The upper case of a micro servo covers its gears and hangs it in a car's 23.5 x 12.6 mm opening, on a plate at z 1.5 with 2 mm screws 28.5 apart (from the seam with the 23 x 12.4 middle case; x toward the motor). At x -5.3 turns the output: a 9.8 mm wheel from z 4 to 7, a 40° lug out to radius 4.85 below z 7.55 and 4.3 to 3.7 up to z 8.55, and a 5 mm journal from z 8.6 to 9.8 pressing with 28 N; the lug must stop 85° either side of -x at 0.132 N m. A 1 mm pin at x 0.72 ends at z 8.45, with a 9.1 mm wheel up to z 3.75 and a 3.8 mm pinion to z 7.1; four 1 mm screws enter 2.5 mm at x ±9.95, y ±4.65; 30,000 a year.

One ABS moulding forms the gear room, both upper bearings, the stops and the ears, so no joint lies between the journal's bearing and the car. The mould parts under the ears.

A low roof at z 5 covers the motor end. The output gets a tower, 12.4 mm across and flush with the sides, which leaves about 0.25 mm round the 9.8 mm wheel. A 6.4 mm lobe covers the pinion.

The journal runs in a 5.1 mm bore with 0.9 mm of bearing length: 28 / (5 x 0.9) = 6.2 MPa, which suits a slow, greased plain bearing. The pin's hole is 0.2 mm deeper than the pin reaches, so a long pin cannot hold the seam open.

Two 40 degree ribs stop the lug over about 1.8 mm2. At 3.6 mm radius, 0.132 N m is 37 N, or 20 MPa.

The ears are 1.6 mm thick with slotted 2.2 mm holes. The case screws form their threads in 0.8 mm pilots, 3.2 mm deep.

The part in CadQuery (millimetres):

```python
"""Top case. The seam lies on z = 0."""

import math
import cadquery as cq

CASE_L, CASE_W, CORNER_R = 23.0, 12.4, 1.2
COVER_H, MIDDLE_H, TOP_H = 4.0, 9.1, 5.0
WALL = 1.0
DRAFT = 0.6
EDGE_R = 0.3
LEAD_IN = 0.2
SCREW_X, SCREW_Y = 9.95, 4.65
COLUMN_R = 1.35  # screw columns of the top case
CASE_SCREW_PITCH = 0.25
CASE_SCREW_HOLE, CASE_PILOT_D, CASE_PILOT_DEPTH = 1.1, 0.8, 3.2
EAR_SPAN, EAR_W, EAR_T, EAR_UNDER, EAR_R = 32.6, 12.0, 1.6, 1.5, 0.8
EAR_PITCH, EAR_HOLE_D, EAR_SLOT = 28.5, 2.2, 1.2  # for the 2 mm mounting screws of the 9 g class
BEVEL = 0.7
PANEL_X, PANEL_L, PANEL_W, PANEL_DEPTH = 7.5, 5.4, 9.6, 0.1
MARK_D, MARK_PIP_D = 2.4, 0.8
TOWER_D, TOWER_H = 12.4, 3.7
COLLAR_D, COLLAR_H = 9.6, 1.0
LOBE_D, PIP_D, BLEND_R = 6.4, 2.3, 0.8
Z_MIDDLE = COVER_H
Z_TOP = Z_MIDDLE + MIDDLE_H
Z_TOWER = Z_TOP + TOP_H + TOWER_H
Z_COLLAR = Z_TOWER + COLLAR_H
SCREWS = [(sx * SCREW_X, sy * SCREW_Y) for sx in (-1, 1) for sy in (-1, 1)]
STAGES = [(0.2, 8, 48), (0.25, 10, 38), (0.25, 13, 35), (0.4, 7, 23)]  # module, pinion, wheel
CENTRE_PLAY = 0.02
FACES = [0.65, 0.95, 1.5, 3.0]  # of the wheels
GEAR_GAP = 0.25
END_FLOAT = 0.1
RELIEF = 0.1
THRUST_H = 0.15
PIN_D = 1.0
PIN_L = 10.0
PIN_SEAT = 1.7
PIN_SPARE = 0.2
SLIP_FIT = 0.02
OUTPUT_X = -5.3
PIN_X = OUTPUT_X + STAGES[3][0] * sum(STAGES[3][1:]) / 2 + CENTRE_PLAY
MOTOR_X = PIN_X + STAGES[0][0] * sum(STAGES[0][1:]) / 2 + CENTRE_PLAY
Z_WHEELS = [Z_TOP + THRUST_H + sum(FACES[:k]) + k * GEAR_GAP for k in range(4)]
Z_THIRD_TOP = Z_WHEELS[3] + FACES[3] + RELIEF
Z_PIN = Z_WHEELS[0] - PIN_SEAT
JOURNAL_D, JOURNAL_PLAY, SHOULDER_D = 5.0, 0.1, 5.6
TRAVEL = 170
LUG_ANGLE = 40
STOP_ANGLE = 40
RECESS_RADII = (4.4, 3.8)  # foot and top of the lug's way under the collar


def level(z, x=0.0):
    return cq.Workplane("XY", origin=(x, 0, z))


def polar(radius, degrees):
    return radius * math.cos(math.radians(degrees)), radius * math.sin(math.radians(degrees))


def lean(height):
    """How far a drafted wall moves in over that height."""
    return height * math.tan(math.radians(DRAFT))


def rim(part, z, radius, x=0.0):
    """The round edges of that radius at height z, about (x, 0)."""
    return [
        e
        for e in part.edges("%CIRCLE").vals()
        if abs(e.radius() - radius) < 0.01 and (e.Center() - cq.Vector(x, 0, z)).Length < 0.01
    ]


def rounded(length, width, radius):
    return cq.Sketch().rect(length, width).vertices().fillet(radius)


def case_outline(z=0.0):
    return level(z).placeSketch(rounded(CASE_L, CASE_W, CORNER_R))


def room(height):
    """The room inside the walls, less the four screw columns."""
    side = 4 + 2 * COLUMN_R
    columns = (
        level(0)
        .pushPoints([(x + math.copysign(2, x), y + math.copysign(2, y)) for x, y in SCREWS])
        .placeSketch(rounded(side, side, COLUMN_R))
        .extrude(height, taper=-DRAFT)
    )
    return level(0).rect(CASE_L - 2 * WALL, CASE_W - 2 * WALL).extrude(height, taper=DRAFT).cut(columns)


def sector(z, inner, outer, middle, angle, x=0.0):
    """Part of a ring about (x, 0), centred on the direction middle."""
    start, end = middle - angle / 2, middle + angle / 2
    return (
        level(z, x)
        .moveTo(*polar(outer, start))
        .threePointArc(polar(outer, middle), polar(outer, end))
        .lineTo(*polar(inner, end))
        .threePointArc(polar(inner, middle), polar(inner, start))
        .close()
    )


def ears():
    plate = (
        level(EAR_UNDER)
        .placeSketch(rounded(EAR_SPAN, EAR_W, EAR_R))
        .extrude(EAR_T)
        .cut(level(EAR_UNDER).pushPoints([(-EAR_PITCH / 2, 0), (EAR_PITCH / 2, 0)]).circle(EAR_HOLE_D / 2).extrude(EAR_T))
        .cut(level(EAR_UNDER).pushPoints([(-EAR_SPAN / 2, 0), (EAR_SPAN / 2, 0)]).rect(EAR_SPAN - EAR_PITCH, EAR_SLOT).extrude(EAR_T))
    )
    return (
        plate.edges("|Z")
        .filter(lambda e: abs(e.Center().x) > EAR_PITCH / 2 and abs(e.Center().y) < EAR_SLOT)
        .fillet(EDGE_R)
        .faces(">Z")
        .edges()
        .fillet(LEAD_IN)
    )


def tower():
    """Over the output gear, flush with the case's sides; it blends into the lobe over the third gear. A rib joins its collar to the pip of the gear pin."""
    # Centre of the blend, and where it touches the tower and the lobe, from the output's axis
    r_tower, r_lobe, span = TOWER_D / 2, LOBE_D / 2, PIN_X - OUTPUT_X
    to_tower, to_lobe = r_tower + BLEND_R, r_lobe + BLEND_R
    bx = (span**2 + to_tower**2 - to_lobe**2) / (2 * span)
    by = math.sqrt(to_tower**2 - bx**2)
    tx, ty = bx * r_tower / to_tower, by * r_tower / to_tower
    lx, ly = span + (bx - span) * r_lobe / to_lobe, by * r_lobe / to_lobe
    cap = (
        level(TOP_H - WALL, OUTPUT_X)
        .moveTo(tx, ty)
        .threePointArc((-r_tower, 0), (tx, -ty))
        .tangentArcPoint((lx, -ly), relative=False)
        .threePointArc((span + r_lobe, 0), (lx, ly))
        .tangentArcPoint((tx, ty), relative=False)
        .close()
        .extrude(TOWER_H + WALL, taper=DRAFT)
        .faces(">Z")
        .edges()
        .fillet(EDGE_R)
    )
    rib = level(TOP_H + TOWER_H, (OUTPUT_X + PIN_X) / 2).slot2D(span + PIP_D, PIP_D).extrude(COLLAR_H)
    top = (
        level(TOP_H + TOWER_H, OUTPUT_X)
        .circle(COLLAR_D / 2)
        .extrude(COLLAR_H)
        .union(rib)
        .edges("|Z")
        .filter(lambda e: abs(e.Center().y) > PIP_D / 4 and e.Center().x < PIN_X - RELIEF)
        .fillet(EDGE_R)
        .faces(">Z")
        .edges()
        .fillet(EDGE_R)
    )
    cap = cap.union(top).intersect(case_outline(EAR_UNDER).extrude(Z_COLLAR - Z_TOP, taper=DRAFT))
    # Cove round the foot of the lobe
    groove = (
        cq.Workplane("XZ", origin=(PIN_X, 0, TOP_H))
        .moveTo(LOBE_D / 2 + EDGE_R - RELIEF / 2, EDGE_R + RELIEF / 10)
        .circle(EDGE_R)
        .revolve(360, (0, 0, 0), (0, 1, 0))
    )
    cove = level(TOP_H, PIN_X).circle(LOBE_D / 2 + EDGE_R - RELIEF).extrude(EDGE_R).cut(groove)
    return cap.union(cove)


roof, collar, ceiling = Z_TOWER - WALL - Z_TOP, Z_COLLAR - Z_TOP, TOP_H - WALL
case = (
    case_outline()
    .extrude(EAR_UNDER)
    .union(case_outline(EAR_UNDER).extrude(TOP_H - EAR_UNDER, taper=DRAFT))
    .faces(">Z")
    .edges()
    .fillet(EDGE_R)
)
# Bevel at the motor end
case = case.cut(
    cq.Workplane("XZ")
    .polyline([(CASE_L / 2 - BEVEL, TOP_H), (CASE_L / 2, TOP_H - BEVEL), (CASE_L / 2, TOP_H)])
    .close()
    .extrude(CASE_W, both=True)
)
case = case.union(ears()).union(tower())
# Sunk panel and its round mark
case = case.cut(level(TOP_H - PANEL_DEPTH, PANEL_X).placeSketch(rounded(PANEL_L, PANEL_W, 2 * EDGE_R)).extrude(PANEL_DEPTH))
case = case.cut(level(TOP_H - 2 * PANEL_DEPTH, PANEL_X).circle(MARK_D / 2).circle(MARK_PIP_D / 2).extrude(PANEL_DEPTH))
# Gear room, and the lug's way under the collar
case = case.cut(room(ceiling))
for x, d in ((OUTPUT_X, TOWER_D), (PIN_X, LOBE_D)):
    foot = d / 2 - WALL - RELIEF / 2
    case = case.cut(cq.Workplane(obj=cq.Solid.makeCone(foot, foot - lean(TOWER_H), TOWER_H, cq.Vector(x, 0, ceiling))))
case = case.cut(cq.Workplane(obj=cq.Solid.makeCone(*RECESS_RADII, COLLAR_H, cq.Vector(OUTPUT_X, 0, roof))))
# A pad keeps the wall's thickness under the panel
case = case.union(
    level(ceiling - 2 * PANEL_DEPTH, MOTOR_X - 0.4).box(
        CASE_L / 2 - WALL / 2 - MOTOR_X + 0.4, CASE_W - WALL, 2 * PANEL_DEPTH, centered=(False, True, False)
    )
)
# Stops for the output gear's lug: each meets it over 1.8 mm2, which is 20 MPa at stall
stop_foot = Z_THIRD_TOP + END_FLOAT - Z_TOP
for side in (-1, 1):
    middle = 180 + side * (TRAVEL + LUG_ANGLE + STOP_ANGLE) / 2
    case = case.union(
        sector(stop_foot, SHOULDER_D / 2 + RELIEF, TOWER_D / 2 - WALL, middle, STOP_ANGLE, OUTPUT_X).extrude(roof + RELIEF - stop_foot)
    )
    case = case.union(
        sector(roof, SHOULDER_D / 2 + RELIEF, RECESS_RADII[0] + RELIEF, middle, STOP_ANGLE, OUTPUT_X).extrude(COLLAR_H)
    )
# Plain bearing of the output, and the boss of the gear pin, whose hole is deeper than the longest pin
case = case.cut(level(collar - WALL, OUTPUT_X).circle((JOURNAL_D + JOURNAL_PLAY) / 2).extrude(WALL))
case = case.union(level(stop_foot, PIN_X).circle(PIP_D / 2).extrude(roof - stop_foot))
case = case.cut(
    level(stop_foot, PIN_X).circle((PIN_D + SLIP_FIT) / 2).extrude(Z_PIN + PIN_L + PIN_SPARE - Z_TOP - stop_foot)
)
case = case.newObject(
    rim(case, stop_foot, (PIN_D + SLIP_FIT) / 2, PIN_X)
    + rim(case, collar - WALL, (JOURNAL_D + JOURNAL_PLAY) / 2, OUTPUT_X)
).chamfer(RELIEF)
case = case.cut(level(0).pushPoints(SCREWS).circle(CASE_PILOT_D / 2).extrude(CASE_PILOT_DEPTH))
for x, y in SCREWS:
    case = case.cut(
        cq.Workplane(obj=cq.Solid.makeCone(CASE_SCREW_HOLE / 2, CASE_PILOT_D / 2, CASE_SCREW_PITCH, cq.Vector(x, y, 0)))
    )

result = case
```
